A gearmotor rides on the 25 mm cross shaft that drives a robot's trolley, and this part stops it from turning with the shaft. Measured from the shaft's axis, two 40 mm square steel posts stand at ±378 mm, with their faces in one plane. The gearmotor's arm moves between the posts, 2 mm behind that plane, and pivots on a 12 mm shoulder screw with an M10 thread, 110 mm to one side at shaft height. Four M8 bolt heads on an 85 mm circle round the shaft, at 45 degrees to the line from shaft to pivot, stand 5.3 mm proud of the arm, towards this part. Arm and shaft swing up to 1.5 degrees about the pivot. At peak the shaft carries 50 N·m. Twenty are needed a year, for use under a hood outdoors.

The pivot takes 50 N·m / 0.11 m = 455 N, up or down. A flat plate welded across both post faces carries it in its own plane, where it is stiff.

I cut it from 8 mm S235 by laser, with no bends. Eight millimetres also gives the M10 shoulder screw its thread. The plate is 772 mm long, so it overlaps each post by 28 mm for welding. The arms are 40 mm high and the middle is 110 mm. Where the arm begins, 130 mm from the shaft, the moment is 68 N·m and the stress 32 MPa.

The bolt heads would strike a plain plate. Four 24 mm holes let them in and leave about 4.5 mm round each head, while the farthest moves just under 4 mm. A 44 mm hole clears the moving shaft.

CAD program (CadQuery, mm):

```python
"""Travel plate."""

import cadquery as cq

SHAFT_D = 25
ROCKER = 110
MOTOR_400 = dict(frame=60, pilot=50, circle=70, shaft=14, stub=30, stator=85, screw=5)
TRAVEL_WORM = dict(centres=50, width=92, radius=60, top=84, reach=90, circle=85, bore=SHAFT_D, motor=MOTOR_400)
SWING_T = 8
TOWER = 40
TOWER_Y = 378

half = TOWER_Y + TOWER / 2 - 12
side = [(60, -55), (ROCKER + 20, -20), (half, -20), (half, 20), (ROCKER + 20, 20), (60, 55)]

plate = (
    cq.Workplane("XY")
    .polyline(side + [(-y, -z) for y, z in side])
    .close()
    .extrude(SWING_T)
    .edges("|Z exc (<X or >X)")
    .fillet(20)
    .edges("|Z and (<X or >X)")
    .fillet(3)
    .faces(">Z")
    .workplane(origin=(0, 0, 0))
    .hole(44)
    .polarArray(TRAVEL_WORM["circle"] / 2, 45, 360, 4)
    .hole(24)  # room for the heads on the torque arm
    .pushPoints([(ROCKER, 0)])
    .hole(10)
)

result = plate
```
